One tray in the nose of a camera drone, 200 a year, carries the autopilot on top, a recovery unit beneath and a mapping camera through it, about 0.37 kg that pulls at 16 g when the parachute opens. From the nose tip (x right, z aft) it sits in four rubber bushes at x ±45, z 254 and 398, with a 7 mm neck and a groove 3 mm wide; the camera, 50 by 56 mm, is centred at z 281 with its plug behind it, and comes out downwards on a plate with M3 screws at x ±30, z 265 and 297, while the recovery unit, 54 by 52 mm and centred at z 360, has M3 screws at x/z 21/341 and −21/379, a lead leaving rearwards at x −24 and two leaving forwards at x −3 and −18, which rise to the autopilot and the parachute's latch. The autopilot, 44 by 68 mm, is centred at z 366 and held by adhesive foam pads, and there is room for x ±57 and z 238 to 425.

At 16 g the load is about 0.37 × 157 = 58 N. The screws from below need threads in the tray, so I take 3 mm aluminium: it fills the bushes' groove and holds an M3 thread without nuts. It is laser-cut flat, then tapped.

The outline is 106 by 166 mm, just enough to surround the four 7 mm bush holes. A window of 51 by 77 mm passes the camera with 0.5 mm on each side, and its extra length at the rear leaves room for the plug and for the recovery unit's two front leads.

Four threads take the camera's plate and two the recovery unit, so both come off from below while the autopilot stays put. A notch 24 mm wide in the rear edge lets the recovery unit's rear lead rise. Between the two units a 26 by 42 mm opening takes out 9 g where nothing is fastened.

The part in build123d (millimetres):

```python
"""Avionics tray; x and z from the nose tip, y up from the tray's upper face."""

from build123d import *

CUT = Mode.SUBTRACT
CORNER_R = 1.4
BAY = ((-35, 35), (248, 406))
LENS_Z = 281
BAY_FRAME = ((-53, 53), (234, 425))
DAMPER_NECK = 7
TRAY_MOUNTS = [(x, z) for x in (45, -45) for z in (254, 398)]
TRAY_T = 3
CAMERA_WINDOW = ((-25.5, 25.5), (252, 329))
PLATE_BOLTS = (60, 32)
RECOVERY_Z = 360
RECOVERY_SCREWS = [(21, -19), (-21, 19)]
TRAY_NOTCH = ((-34, -10), (390, 420))


def plan(y):
    """A sketch plane whose two axes are x and z; its normal points to the belly."""
    return Plane.XZ.offset(-y)


def grown(area, by):
    return [(low - by, high + by) for low, high in area]


def patch(area, by=0.0):
    """A rounded rectangle in x and z, made larger by so much all round."""
    (x0, x1), (z0, z1) = grown(area, by)
    with BuildSketch() as sketch:
        with Locations(((x0 + x1) / 2, (z0 + z1) / 2)):
            RectangleRounded(x1 - x0, z1 - z0, max(CORNER_R + by, CORNER_R))
    return sketch.sketch


def corners(size):
    return [(a * size[0] / 2, b * size[1] / 2) for a in (1, -1) for b in (1, -1)]


with BuildPart() as tray:
    with BuildSketch(plan(0)):
        add(patch((BAY_FRAME[0], grown(BAY, 4)[1])))
        with Locations(*TRAY_MOUNTS):
            Circle(DAMPER_NECK / 2, mode=CUT)
        add([patch(CAMERA_WINDOW), patch(TRAY_NOTCH)], mode=CUT)
        with Locations((0, RECOVERY_Z)):
            RectangleRounded(26, 42, 5, mode=CUT)
            with Locations(*RECOVERY_SCREWS):
                Circle(3 / 2, mode=CUT)
        with Locations((0, LENS_Z)), Locations(*corners(PLATE_BOLTS)):
            Circle(3 / 2, mode=CUT)
    extrude(amount=TRAY_T)

result = tray.part
```
